This is the body of a small roller pump for a benchtop flow cytometer, and the track that its tube is squeezed against.

Datum: motor axis and top of the base plate, x toward the hoses. The plate offers a 16.1 mm bore and M3 threads at (0, ±13) and (20.3, ±7); the second pair also holds the cover, whose face lies at 32 mm.

Three rollers, 120 degrees apart, reach 17.04 mm from the axis at 19.5 mm height. They must close the tube (4.8 mm outside, 1.6 mm walls) to 2.56 mm, with one roller always sealing. The rotor's hub begins at 3.5 mm; its set screw faces x at 7.5 mm and needs a key.

The tube's ends leave at y = ±17.2 on connectors with necks 3.5 mm thick and 3.1 mm long. Users drop tube and connectors in from above.

A jam passes on the motor's 0.55 N m. Mount washers begin 31 mm ahead and 34 mm behind. Each instrument has two, so 1200 a year; tooling money covers small moulds only.

The track's radius follows from the rollers: 17.04 + 2.56 = 19.6 mm. It runs through 180 degrees, so with rollers 120 degrees apart one is always on it.

At 1200 a year a small mould pays if it stays simple. I use PBT with 30% glass, for stiffness, and keep every opening in line with one straight pull. The connector slots are open at the top and the key's window at the bottom, so no side cores are needed. Both lean 3 degrees where the mould's halves shut against each other.

Walls are about 2.8 mm, which fits the connectors' 3.1 mm necks. Inside and outside lean the same way by 0.6 degrees, so the walls stay even. The two back corners are cut off by 13 mm; left square, they would be 12 mm thick and sink.

A 15.9 mm spigot centres the housing in the plate. Two screws through the 3 mm floor stand 26 mm apart and take a jam with 550 / 26 = 21 N each. Bosses inside the front wall guide the long cover screws.

The model, in CadQuery:

```python
"""Pump housing."""

import math
import cadquery as cq

PUMP_SEAT = 16.1
PUMP_HALF = 22.5
PUMP_NOSE = 24
PUMP_H = 32
PUMP_FLOOR = 3
PUMP_WALL = 2.8
DRAFT = 0.6
SHUT_OFF, PUMP_FILLET = 3, 1.5  # lean of the slots and the window, where the mould's halves meet; inside corners
PUMP_SCREWS, HOUSING_SCREWS = [(20.3, -7), (20.3, 7)], [(0, -13), (0, 13)]
TUBE_D = 4.8
TUBE_Z = 19.5
TRACK_R = 19.6
NECK_D = 3.5
TUBE_R = TRACK_R - TUBE_D / 2
NECK_R = NECK_D / 2 + 0.1
SLOT_HALF = NECK_R + (PUMP_H - TUBE_Z) * math.tan(math.radians(SHUT_OFF))  # a connector's slot at the rim
SET_Z = 7.5


def rod(d, z0, z1):
    return cq.Workplane("XY", origin=(0, 0, z0)).circle(d / 2).extrude(z1 - z0)


def pump_outline():
    return (
        cq.Sketch()
        .push([((PUMP_NOSE - PUMP_HALF) / 2, 0)])
        .rect(PUMP_NOSE + PUMP_HALF, 2 * PUMP_HALF)
        .reset()
        .vertices("<X")
        .chamfer(13)
        .reset()
        .vertices()
        .fillet(1)
        .reset()
    )


def pump_chamber():
    """The track with its straight run, round the screws' bosses, and the slots for the tube's connectors."""
    r = TRACK_R + (PUMP_H - TUBE_Z) * math.tan(math.radians(DRAFT))
    front = PUMP_NOSE - PUMP_WALL
    room = (
        cq.Sketch()
        .segment((0, -r), (front, -r))
        .segment((front, r))
        .segment((0, r))
        .arc((0, r), (-r, 0), (0, -r))
        .assemble()
        .push(PUMP_SCREWS)
        .circle(3, mode="s")
        .reset()
        .vertices(">X")
        .fillet(PUMP_FILLET + 0.5)
        .reset()
    )
    chamber = (
        cq.Workplane("XY", origin=(0, 0, PUMP_H))
        .placeSketch(room)
        .extrude(PUMP_FLOOR - PUMP_H, taper=DRAFT)
        .faces("<Z")
        .edges()
        .fillet(PUMP_FILLET)
    )
    # the connectors' collars go down into the corners
    collars = (
        cq.Workplane("XY", origin=(0, 0, PUMP_H))
        .pushPoints([(front - 2, r - 2), (front - 2, 2 - r)])
        .rect(4, 4)
        .extrude(TUBE_Z - TUBE_D / 2 - PUMP_H, taper=DRAFT)
    )
    chamber = chamber.union(collars)
    for y in (-TUBE_R, TUBE_R):
        slot = (
            cq.Workplane("YZ", origin=(PUMP_NOSE + 3, 0, 0))
            .moveTo(y - NECK_R, TUBE_Z)
            .threePointArc((y, TUBE_Z - NECK_R), (y + NECK_R, TUBE_Z))
            .lineTo(y + SLOT_HALF, PUMP_H)
            .lineTo(y - SLOT_HALF, PUMP_H)
            .close()
            .extrude(-8)
        )
        chamber = chamber.union(slot)
    return chamber


def key_window():
    """The way in for the set screw's key."""
    return (
        cq.Workplane("XY")
        .center(PUMP_NOSE - 2, 0)
        .rect(7, 5.2)
        .extrude(SET_Z + 2.5, taper=SHUT_OFF)
    )


p = (
    cq.Workplane("XY", origin=(0, 0, PUMP_H))
    .placeSketch(pump_outline())
    .extrude(-PUMP_H, taper=DRAFT)
    .cut(pump_chamber())
)
screw = (
    cq.Workplane("XZ")
    .polyline([(0, 0), (1.6, 0), (1.9, PUMP_H), (0, PUMP_H)])
    .close()
    .revolve(360, (0, 0), (0, 1))
)
for x, y in PUMP_SCREWS:
    p = p.cut(screw.translate((x, y, 0)))
p = p.union(rod(PUMP_SEAT - 0.2, -2, 0))  # centres it in the plate
p = p.cut(rod(10, -2, PUMP_FLOOR))
p = p.cut(cq.Workplane("XY").pushPoints(HOUSING_SCREWS).circle(3.4 / 2).extrude(PUMP_FLOOR))
p = p.cut(key_window())

result = p
```
